Design the arm that carries one motor of a four-rotor racing drone. Take x along the arm from the frame's centre and y across it.

The motor's axis is at x = 75. It is held from below by four M2 screws on a 12 mm circle, at 45 degrees to the arm. A spinning shaft end, with a clip 4 mm across, hangs 1.4 mm below the motor's face. Thrust is 3 N upward; motor and propeller weigh 15 g.

Two plates clamp the root out to x = 35. An M3 screw passes at (30.3, 2.0), or at (30.3, −2.0) on the opposite hand; one spare must serve both. Another M3 screw at (21.6, 0) stays in place when the arm is changed. Keep the root beyond the line x + y = 12, or x − y = 12 on the opposite hand, where a strap runs. A pin header's near side is at y = −4.3 around x = 51. Arms break in crashes, so they must be cheap. 8,000 a year.

A flat profile with nothing on either face can be turned over, so one part fits both hands. I rout it from 4 mm phenolic laminate, which keeps the spare cheap.

The free arm is 8 mm wide, which clears the header. Thrust gives 3 × 40 = 120 N·mm at the plates' edge, or 5.6 MPa. The price of phenolic is a low breaking load, about 64 N at the motor, and a natural frequency near 150 Hz.

The root is an open fork, 3.2 mm wide, round the inner screw, so the arm pulls straight out once the outer screw is removed and the inner one loosened. One side of the root widens to 6.5 mm from the centreline, which leaves at least 2.6 mm of wall beside the offset screw hole. The end is cut at 45 degrees along the strap's lane.

The motor pad is 20 mm across with three scallops. A 5 mm hole clears the spinning clip.

CAD program (CadQuery, mm):

```python
"""Arm."""

import math
import cadquery as cq

MOTOR_RADIUS = 75
ARM_T = 4
ARM_W = 8
ROOT_W, ROOT_END = 6.5, 33  # the root widens to one side, round the standoff's screw
LANE = 17  # free for the battery strap, between the front and the rear arm roots
PAD_R, PAD_NOTCH_R, PAD_NOTCH_AT, PAD_RELIEF_D = 10, 3.5, 11, 5
M2_CLEAR = 2.2
M3_CLEAR = 3.2
STANDOFF_X = 20
STANDOFF_Y = 22.8
STACK = 30.5  # M3 flight stack standard
MOTOR_PCD = 12


def nearest(body, points):
    corners = body.edges("|Z")
    return body.newObject(
        [corners.edges(cq.selectors.NearestToPointSelector((x, y, ARM_T / 2))).val() for x, y in points]
    )


standoff = ((STANDOFF_X + STANDOFF_Y) / math.sqrt(2), (STANDOFF_Y - STANDOFF_X) / math.sqrt(2))
half, root, stack = ARM_W / 2, LANE / math.sqrt(2), STACK / math.sqrt(2)
motor = (MOTOR_RADIUS, 0, 0)

# The root is cut off along the strap's lane
widening = [(ROOT_END + 2, half), (ROOT_END - 2, ROOT_W), (18, ROOT_W), (12, half)]
arm = (
    cq.Workplane("XY")
    .polyline([(root + half, -half), (MOTOR_RADIUS, -half), (MOTOR_RADIUS, half), *widening, (root - half, half)])
    .close()
    .extrude(ARM_T)
)
arm = nearest(arm, widening).fillet(4)

pad = cq.Workplane("XY", origin=motor).circle(PAD_R).extrude(ARM_T)
notches = (
    cq.Workplane("XY", origin=motor)
    .polarArray(PAD_NOTCH_AT, -90, 180, 3)
    .circle(PAD_NOTCH_R)
    .extrude(ARM_T)
)
arm = arm.union(pad).cut(notches)
arm = (
    arm.edges("|Z")
    .filter(lambda e: abs(math.hypot(e.Center().x - MOTOR_RADIUS, e.Center().y) - PAD_R) < 0.01)
    .filter(lambda e: e.Center().x > MOTOR_RADIUS - half)
    .fillet(0.8)
)
arm = nearest(arm, [(MOTOR_RADIUS - PAD_R, side * half) for side in (1, -1)]).fillet(1.5)

relief = cq.Workplane("XY", origin=motor).circle(PAD_RELIEF_D / 2).extrude(ARM_T)
motor_screws = (
    cq.Workplane("XY", origin=motor)
    .polarArray(MOTOR_PCD / 2, 45, 360, 4)
    .circle(M2_CLEAR / 2)
    .extrude(ARM_T)
)
standoff_screw = cq.Workplane("XY").pushPoints([standoff]).circle(M3_CLEAR / 2).extrude(ARM_T)
arm = arm.cut(relief).cut(motor_screws).cut(standoff_screw)

# A fork round the stack screw, so that a broken arm pulls out with the boards in place
fork = cq.Workplane("XY").pushPoints([(stack / 2, 0)]).slot2D(stack + M3_CLEAR, M3_CLEAR).extrude(ARM_T)
arm = arm.cut(fork)
arm = nearest(arm, [(root - y, y) for y in (half, M3_CLEAR / 2, -M3_CLEAR / 2, -half)]).fillet(0.5)

result = arm
```
